A trolley's four corners rub along corridor walls. Each corner needs a bumper that rolls on the wall.

- It turns on a fixed upright PP journal, 39.4 mm across at the top and 39.1 mm at the bottom, whose axis is 21 mm inside both faces of the base.
- Height available: 15 mm, between the base's skirt above and the 50 mm round shoulder of a castor below. The castor is fitted afterwards.
- Cabinet doors stand 16 mm outside the base's side, and their knobs 38.5 mm; the bumper must reach the wall before them.
- A push of 200 N may end on one bumper.
- It must not mark paint, and gets no lubricant.
- Floor water, grit and alkaline cleaner.
- 20,000 a year.

Reaching past the doors needs a radius above 21 + 16 = 37 mm. A 100 mm disc stands 29 mm outside the base, 13 mm further than the doors. The knobs need a radius above 21 + 38.5 = 59.5 mm: a 100 mm disc stops 9.5 mm short of them, and a flat wall on the door side meets a knob first. The disc is therefore 126 mm across and stands 42 mm outside the base, 3.5 mm further than the knobs.

The tapered bore follows the journal with about 0.8 mm of play on the diameter, so grit and moulding scatter do not stop it turning. At 14 mm high it keeps 1 mm free between skirt and shoulder. The shoulder overlaps the bore by about 5 mm all round, so the castor holds the disc on without a fastener.

HDPE slides dry on the PP journal, takes knocks and is soft enough for painted walls. The disc is injection-moulded with a 3 mm rim, hub wall and top skin. Eight thin spokes join rim and hub, and the pockets between them open downwards, where they do not collect water. A 5 mm radius rounds the upper edge. The mould is a straight pull, parted at the lower edge.

The part in CadQuery (millimetres):

```python
"""Buffer."""

import math

import cadquery as cq

WALL = 3
DRAFT = 1
RIB_DRAFT = 0.6
JOURNAL = 40
BUFFER_D, BUFFER_H = 126, 14  # reaches past the door knobs

buffer = (
    cq.Workplane("XY")
    .circle(BUFFER_D / 2)
    .extrude(BUFFER_H, taper=DRAFT)
    .faces(">Z")
    .edges()
    .fillet(5)
)

# Journal hole, narrowing downwards
hole_r = (JOURNAL + 0.2) / 2
hole_slope = BUFFER_H * math.tan(math.radians(RIB_DRAFT))
buffer = buffer.cut(cq.Solid.makeCone(hole_r - hole_slope, hole_r, BUFFER_H))

# Ring of pockets, open at the bottom and parted by drafted ribs
depth = BUFFER_H - WALL
slope = depth * math.tan(math.radians(DRAFT))
inner, outer = JOURNAL / 2 + WALL, BUFFER_D / 2 - WALL
pockets = (
    cq.Workplane("XZ")
    .polyline([(inner, 0), (outer, 0), (outer - slope, depth), (inner + slope, depth)])
    .close()
    .revolve(360, (0, 0, 0), (0, 1, 0))
)
rib = (
    cq.Workplane("YZ")
    .polyline([(-0.75, 0), (0.75, 0), (0.75 + slope, depth), (-0.75 - slope, depth)])
    .close()
    .extrude(BUFFER_D / 2, both=True)
)
for angle in range(0, 180, 45):
    pockets = pockets.cut(rib.rotate((0, 0, 0), (0, 0, 1), angle))

result = buffer.cut(pockets)
```
